In a toy's greased gearbox this double gear turns at about 220 rpm on a fixed 2 mm steel shaft and passes the drive from an 8-tooth acetal pinion, 9 mm away, to a 30-tooth acetal output gear, 10.25 mm away, at 3.5:1 and 30:11, all in module 0.5 at 20 degrees; the pinion is shifted by +0.25 and the output gear by -0.25. Along the shaft from one gearbox wall, the output gear lies from 0.3 to 3.3 mm with a 4.8 mm spring on its shaft beyond, the driving pinion from 3.9 to 6.5 mm, and a thrust post stands at 6.3 mm. The output gear normally takes up to 0.06 N m, or 0.13 N m if its clutch sticks, and 100,000 are needed a year.

The ratios and centres give 28 and 11 teeth. What remains is where they sit, and how stout they are. The small gear runs from 0.1 to 4.2 mm and covers the output gear's whole face. The wheel follows, 2 mm wide, inside the driving pinion's length. There it clears the output gear by 0.9 mm along the shaft and the spring by 0.45 mm. Wall and post leave 0.1 mm of end play each.

The output teeth meet 0.06 N m at 7.5 mm radius, or 8 N, and 17 N if the clutch sticks. The small gear is shifted outward by a quarter module, which thickens its roots and leaves 1.2 mm over the bore. The wheel is shifted inward to match its pinion.

PA6 is chosen because both mates are acetal, and unlike plastics wear each other less. It is injection moulded in one piece, so the two gears can't slip on each other. The 2.1 mm bore bears over the full length.

CAD program (CadQuery, mm):

```python
"""Second cluster. Its shaft lies along z. The gearbox wall that the brief measures from is at z = -7.5, and distances from it run toward +z."""

import math
import cadquery as cq

MODULE, SHIFT, GEAR_PLAY, END_PLAY = 0.5, 0.25, 0.1, 0.1
PINION_FORM, WHEEL_FORM = (1, 0.02, 0.12), (1.05, 0.07, 0.2)  # addendum in modules, thinning for backlash, height of the root's rounding
WHEEL_TEETH = 28
LAST_PINION_TEETH = 11
SHAFT_D = 2

SECOND_FACE = (-3.3, -1.3)
GEAR_BEARING_L = 6.2
CASE_IN = 7.5
CASE_WALL = 1.2
CASE_X, HUB_END = CASE_IN + CASE_WALL, CASE_IN - END_PLAY


def gear_face(teeth, shift, addendum, thin, rounding):
    """Involute teeth of 20 degrees with round roots; the first points along x."""
    pitch_r, alpha = MODULE * teeth / 2, math.radians(20)
    tip, root = pitch_r + MODULE * (addendum + shift), pitch_r - MODULE * (1.25 - shift)
    base, foot = pitch_r * math.cos(alpha), root + rounding
    middle = (base + tip) / 2

    def involute(a):
        return math.tan(a) - a

    def half(r):
        thickness = MODULE * (math.pi / 2 + 2 * shift * math.tan(alpha)) - thin
        return thickness / (2 * pitch_r) + involute(alpha) - involute(math.acos(min(base / r, 1)))

    def at(r, way, tooth):
        angle = tooth * 2 * math.pi / teeth + way * half(r)
        return r * math.cos(angle), r * math.sin(angle)

    outline = cq.Workplane("XY").moveTo(*at(foot, -1, 0))
    for k in range(teeth):
        outline = (
            outline.lineTo(*at(base, -1, k))
            .threePointArc(at(middle, -1, k), at(tip, -1, k))
            .lineTo(*at(tip, 1, k))
            .threePointArc(at(middle, 1, k), at(base, 1, k))
            .lineTo(*at(foot, 1, k))
            .threePointArc(at(root, 0, k + 0.5), at(foot, -1, k + 1))
        )
    return outline.close()


def toothed(teeth, z0, z1):
    """Pinions are shifted outward and wheels inward by as much. The contact ratio is still 1.2 with the bores' play taken up."""
    face = gear_face(teeth, SHIFT, *PINION_FORM) if teeth < WHEEL_TEETH else gear_face(teeth, -SHIFT, *WHEEL_FORM)
    return face.extrude(z1 - z0).translate((0, 0, z0))


def gear_bore(low):
    """A close running bore from a pinion's end, relieved beyond its bearing length."""
    r = (SHAFT_D + GEAR_PLAY) / 2
    return (
        cq.Workplane("XZ")
        .polyline([
            (0, low - 0.1),
            (r + 0.35, low - 0.1),
            (r, low + 0.25),
            (r, low + GEAR_BEARING_L),
            (r + 0.08, CASE_X),
            (0, CASE_X),
        ])
        .close()
        .revolve(360, (0, 0), (0, 1))
    )


result = (
    toothed(WHEEL_TEETH, *SECOND_FACE)
    .union(toothed(LAST_PINION_TEETH, -HUB_END, SECOND_FACE[0]))
    .cut(gear_bore(-HUB_END))
)
```
